In a prosthetic hand this worm wheel swings the thumb across the palm at 24:1, and slips when the thumb is knocked. Its hardened steel worm is right-handed and single-start, module 0.6, 20° pressure angle, pitch diameter 6.8 mm, rolling diameter 7.4 mm and lead angle 4.6°, with a thread 0.25 mm thinner than standard, 10.9 mm from the wheel's axis. From the wheel's mid-plane, the steel cone that it drives is 9 mm across and grows 0.4 mm in diameter per millimetre toward the thumb; a disc spring 12.5 mm across pushes with 650 N on the other face, 2.5 mm from the mid-plane. The wheel turns in a chamber of 17.8 mm, greased, and must pass 2.2 N m before it slips. One goes in each hand, 150 a year.

Against a hardened steel worm and a steel cone, phosphor bronze slides without seizing, so one material serves both teeth and clutch.

The wheel has 24 teeth of module 0.6 and is 5 mm wide. The centres ask for a profile shift of 0.5. The teeth are 0.25 mm thicker than standard, which fills the room that the thin worm thread leaves and puts the metal where it is weaker. At slip the teeth carry 2.2 N m / 7.2 mm = 306 N, an estimated 130 MPa at the root. They are hobbed straight through, without a throat, so contact starts small and beds in.

The bore is the clutch: a taper from 10 to 8 mm that matches the cone. With greased friction near 0.15 it holds 650 × 4.5 × 0.15 / 0.196 = 2.2 N m. At its wide end 1.75 mm remain under the teeth. The teeth are hobbed with the blank held on this taper, so both run true. The outside is 16.2 mm and clears the chamber by 0.8 mm all round.

CAD program (FreeCAD, mm):

```python
"""Rotation wheel."""

import math
import FreeCAD as App
import Part
from FreeCAD import Vector

MODULE = 0.6
ROTATION_TEETH = 24
WHEEL_W = 5
PRESSURE_ANGLE, SHIFT, BACKLASH = 20, 0.5, 0.02
TOOTH_GAIN = 0.25  # the bronze teeth are so much thicker than standard, and the hard worm's thread so much thinner
WORM_PITCH_D = 6.8
WORM_ROLL_D = WORM_PITCH_D + 2 * SHIFT * MODULE
LEAD_ANGLE = math.degrees(math.atan(MODULE / WORM_ROLL_D))
CLUTCH_D = 9
CLUTCH_TAPER = 0.4
SIDES = (1, -1)


def polar(radius, degrees):
    return radius * math.cos(math.radians(degrees)), radius * math.sin(math.radians(degrees))


def gear_outline(module, teeth, pressure_angle, backlash, shift=0):
    """Involute teeth, the first one centred on x."""
    pitch_r, slope = module * teeth / 2, math.radians(pressure_angle)
    base_r, middle_r = pitch_r * math.cos(slope), pitch_r + shift * module
    root_r, tip_r = middle_r - 1.25 * module, middle_r + module
    thickness = module * (math.pi / 2 + 2 * shift * math.tan(slope)) - backlash

    def roll(r):
        angle = math.acos(min(base_r / r, 1))
        return math.tan(angle) - angle

    def flank(r, tooth, side):
        half = thickness / (2 * pitch_r) + roll(pitch_r) - roll(r)
        x, y = polar(r, tooth * 360 / teeth + side * math.degrees(half))
        return Vector(x, y, 0)

    edges = []
    for k in range(teeth):
        edges += [
            Part.Arc(*(flank(r, k, -1) for r in (root_r, middle_r, tip_r))).toShape(),
            Part.LineSegment(flank(tip_r, k, -1), flank(tip_r, k, 1)).toShape(),
            Part.Arc(*(flank(r, k, 1) for r in (tip_r, middle_r, root_r))).toShape(),
            Part.LineSegment(flank(root_r, k, 1), flank(root_r, k + 1, -1)).toShape(),
        ]
    return Part.Wire(edges)


def worm_wheel(teeth):
    """A right-handed wheel for the worm, centred on z = 0."""
    # hobbed straight through, without a throat
    twist = math.degrees(WHEEL_W * math.tan(math.radians(LEAD_ANGLE)) / (MODULE * teeth))
    rim = gear_outline(MODULE, teeth, PRESSURE_ANGLE, BACKLASH - TOOTH_GAIN, SHIFT)
    sections = []
    for side in SIDES:
        section = rim.copy()
        section.Placement = App.Placement(Vector(0, 0, side * WHEEL_W / 2), App.Rotation(Vector(0, 0, 1), side * twist))
        sections.append(section)
    return Part.makeLoft(sections, True, True)


bottom_d, top_d = (CLUTCH_D + CLUTCH_TAPER * z for z in (-WHEEL_W / 2, WHEEL_W / 2))
wheel_bore = Part.makeCone(bottom_d / 2, top_d / 2, WHEEL_W, Vector(0, 0, -WHEEL_W / 2))

result = worm_wheel(ROTATION_TEETH).cut(wheel_bore)
Part.show(result)
```
